- Hangs a spinning-disc sprayer under the arm end of an agricultural drone.
- Datum: the flat underside of the arm's clamp, on the motor's axis; x outward along the arm, z up.
- Clamp: M3 threads 6.5 mm deep at x = ±35.5, y = ±15.5. The face is 81 mm long in x and, over its middle 45 mm, 58 mm wide. It is the rim of a pocket, open below, that reaches y = ±27 there.
- Sprayer: a round cup of 44 mm diameter, with its top face at z = -62. It has pilot holes for 2.9 mm tapping screws at y = ±17.6, and its motor's 3.5 mm lead comes up the middle.
- An 11 mm hose rises beside it, its centre 38 to 42 mm inboard of the axis, from z = -26 downward.
- Load: about 0.13 kg at 3 g, with vibration up to 250 Hz from the disc.
- Constant spray mist and washing.
- 8,000 a year.

Statically there is almost nothing to carry: 0.13 kg at 3 g is 4 N. The disc's vibration asks for a stiff stalk, so I make it a wide, thin box and not a solid post. PA6-GF30 gives the stiffness and moulds in a plain downward draw.

The flange is 82 mm long and 3 mm thick, 48 mm wide at its ends and 58 mm over the middle 52 mm, with four M3 holes set as wide as the clamp offers. Below it the box is 62 × 47 mm and narrows to 58 × 45 at z = -48. That keeps it clear of the hose. Over the last 14 mm it runs into a round end that matches the 44 mm cup. The wall is 1.8 mm.

The box is open at the top. The cup's two screws are driven down through its floor before the stalk goes onto the arm, so their heads stay inside. An 8 mm hole between them passes the lead.

The flange's wide middle covers the clamp's pocket, which reaches y = ±27. A plain flange 48 mm wide would end at ±24 and leave a slot of about 3 × 45 mm open on each side; mist and wash water would get in there and run on through the lead's hole into the cup. At 58 mm the flange reaches ±29, laps 2 mm onto the pocket's rim and shuts both slots.

CAD program (CadQuery, mm):

```python
"""Atomiser stalk. z = 0 is the arm tube's axis, 30 mm above the clamp's underside."""

import math
import cadquery as cq

SIDES = (1, -1)
CLEAR = {2: 2.4, 3: 3.4, 4: 4.5, 5: 5.5, 6: 6.6}  # clearance holes


def tan(degrees):
    return math.tan(math.radians(degrees))


NOZZLE_LEAD_D = 8
CLAMP_BOTTOM = -30
STALK_SCREWS, STALK_END, STALK_FLANGE = [(35.5 * i, 15.5 * j) for i in SIDES for j in SIDES], -92, 3
CUP_R = 22
CUP_SCREWS = [(0, 17.6 * side) for side in SIDES]


def outline(z, x, y, r):
    """A rounded oblong at height z, reaching x and y to each side."""
    return cq.Sketch().rect(2 * x, 2 * y).vertices().fillet(r).moved(cq.Location(cq.Vector(0, 0, z)))


def lofted(*rows):
    """Straight walls through the oblongs (z, x, y, radius)."""
    return cq.Workplane("XY").placeSketch(*[outline(*row) for row in rows]).loft(ruled=True)


under = CLAMP_BOTTOM - STALK_FLANGE


def flange(x, y, r, draft=2):
    """A plate that narrows by its draft from the clamp down."""
    inset = STALK_FLANGE * tan(draft)
    return lofted((CLAMP_BOTTOM, x, y, r), (under, x - inset, y - inset, r - inset))


def body(wall):
    rows = (
        (under + STALK_FLANGE * bool(wall), 31, 23.5, 12),
        (STALK_END + 14, 29, 22.7, 13),
        (STALK_END + wall, CUP_R + 0.6 + wall * 0.5, CUP_R + 0.4, CUP_R - 0.5),
    )
    return lofted(*[(z, x - wall, y - wall, r - wall) for z, x, y, r in rows])


stalk = (
    flange(41, 24, 5)
    .union(flange(26, 29, 5))  # covers the clamp's pocket, which reaches y = 27 on each side
    .union(body(0))
    .cut(body(1.8))
)

stalk_holes = (
    cq.Workplane("XY", origin=(0, 0, under))
    .pushPoints(STALK_SCREWS)
    .circle(CLEAR[3] / 2)
    .extrude(STALK_FLANGE)
)
cup_holes = (
    cq.Workplane("XY", origin=(0, 0, STALK_END))
    .pushPoints(CUP_SCREWS)
    .circle(3.2 / 2)
    .extrude(1.8)
)
lead_hole = cq.Workplane("XY", origin=(0, 0, STALK_END)).circle(NOZZLE_LEAD_D / 2).extrude(1.8)

result = stalk.cut(stalk_holes).cut(cup_holes).cut(lead_hole)
```
